A rack that runs beside the middle of a swimming robot has to pull a plate at its centre, and this part joins the two, under water. From the plate's centre line the rack, 6 mm wide and 8 high, lies 20.9 to one side and 5.7 below, with M3 threads 5 and 19 mm from its rear end; 16 mm behind that end a hub opens, with a square socket of 10.4 mm, 8 deep, and an M3 screw that comes through its floor and reaches 19 mm forward. The pull is 111 N, a knock on the tail puts 2.5 N m on the rod at the hub's mouth, and at the end of the draw a fixed guide face stands 25.5 mm ahead of the rack's end and should stop the rod only if it runs on; five are needed a year.

The sideways step is the whole problem: 111 N at 20.9 mm is 2.3 N m, which the joint with the rack must hold. So the front is a deep block, 28 mm long, with an open pocket that takes 24 mm of the rack. Two long screws cross the block and draw the rack into it. Their heads lie sunk in the far side.

From there the body tapers over 11 mm to a 10 mm square on the centre line. The square plugs into the hub and can't turn. At the hub's mouth the knock gives about 2,500 / 165 = 15 MPa, which sintered nylon bears. It is printed lying down, so the pull runs along the layers.

Threads in nylon would wear at this joint, so the hub's screw meets a steel nut in a side slot, 13 mm from the end. The front face stops 1.5 mm short of the guide at full draw and catches any overrun.

The model, in CadQuery:

```python
"""Pull rod. The origin is on the centre line in its front face; it runs to -x. The rack is drawn into an open pocket by two screws."""

import cadquery as cq

M3_CLEAR = 3.4
LEAD = 0.5  # lead-in of seats and spigots
NUT_FLATS = 5.5
NUT_H = 2.4
PRINT_PLAY = 0.4  # wherever a printed piece fits another
MANTLE_L = 144  # between the plates, nearly full
PLATE_SINK_D = 6.2
HUB_H = 8
DRIVE_AT = (-49, -10, 6)  # from the centre line
MODULE = 1
TEETH = 17
PITCH_R = MODULE * TEETH / 2
OVERRUN = 6
RACK_W, RACK_H, RACK_PLAY, RACK_TIP = 6, 8, 0.3, 0.8  # its teeth stand so high over the pitch line
RACK_Y = RACK_TIP - PITCH_R - RACK_H / 2
RACK_LAP, RACK_HOLES = 24, (5, 19)  # in the pull rod; threads from its rear end
GUIDE_T = 14
GUIDE_HALF = 24
NOSE_L = 17
RACK_Z = GUIDE_T - (RACK_W + RACK_PLAY) / 2
RACK_REAR = -GUIDE_HALF - NOSE_L - OVERRUN - RACK_LAP
ROD_WALL, ROD_SQUARE, ROD_R, ROD_NECK = 4, 10, 1.5, 1  # pull rod; its square end stands clear of the hub by the neck
ROD_NUT_AT, ROD_HOLE = 13, 21  # a nut lies in a slot so far from its end
ROD_SINK = 4  # the heads of the rack's screws lie so deep
ROD_X = DRIVE_AT[0] + RACK_REAR + RACK_LAP
ROD_L = ROD_X + MANTLE_L - HUB_H  # from its front face to the hub
RACK_AT = (DRIVE_AT[1] - RACK_Z, DRIVE_AT[2] + RACK_Y)  # y and z of its middle

near, far, head = RACK_AT[0] - RACK_W / 2, ROD_SQUARE / 2, RACK_LAP + ROD_WALL
front = (
    cq.Sketch()
    .rect(far - near, RACK_H + 2 * ROD_WALL)
    .vertices()
    .fillet(ROD_R)
    .moved(cq.Location(cq.Vector((near + far) / 2, RACK_AT[1], -head)))
)
square = (
    cq.Sketch()
    .rect(ROD_SQUARE, ROD_SQUARE)
    .vertices()
    .fillet(ROD_R)
    .moved(cq.Location(cq.Vector(0, 0, ROD_NECK - ROD_L)))
)
rod = (
    cq.Workplane("YZ")
    .placeSketch(front, square)
    .loft()
    .union(cq.Workplane("YZ").placeSketch(front).extrude(head))
    .union(cq.Workplane("YZ").placeSketch(square).extrude(-ROD_NECK - HUB_H))
    .faces("<X")
    .chamfer(LEAD)
)
rod = rod.cut(
    cq.Workplane("XY")
    .box(RACK_LAP + 2 * PRINT_PLAY, RACK_W, RACK_H + PRINT_PLAY)
    .translate((-RACK_LAP / 2, *RACK_AT))
)
rod = (
    rod.copyWorkplane(cq.Workplane("ZX", origin=(-RACK_LAP, far, RACK_AT[1])))
    .pushPoints([(0, x) for x in RACK_HOLES])
    .cboreHole(M3_CLEAR, PLATE_SINK_D, ROD_SINK)
)
rod = rod.cut(
    cq.Workplane("YZ", origin=(-ROD_L - HUB_H, 0, 0))
    .circle(M3_CLEAR / 2)
    .extrude(ROD_HOLE)
)

nut_plane = cq.Workplane("YZ", origin=(ROD_NUT_AT - ROD_L - HUB_H, 0, 0))
nut_slot = (
    nut_plane.polygon(6, NUT_FLATS + PRINT_PLAY, circumscribed=True)
    .extrude(NUT_H + PRINT_PLAY)
    .union(
        nut_plane.rect(NUT_FLATS + PRINT_PLAY, ROD_SQUARE, centered=(True, False))
        .extrude(NUT_H + PRINT_PLAY)
    )
)

result = rod.cut(nut_slot)
```
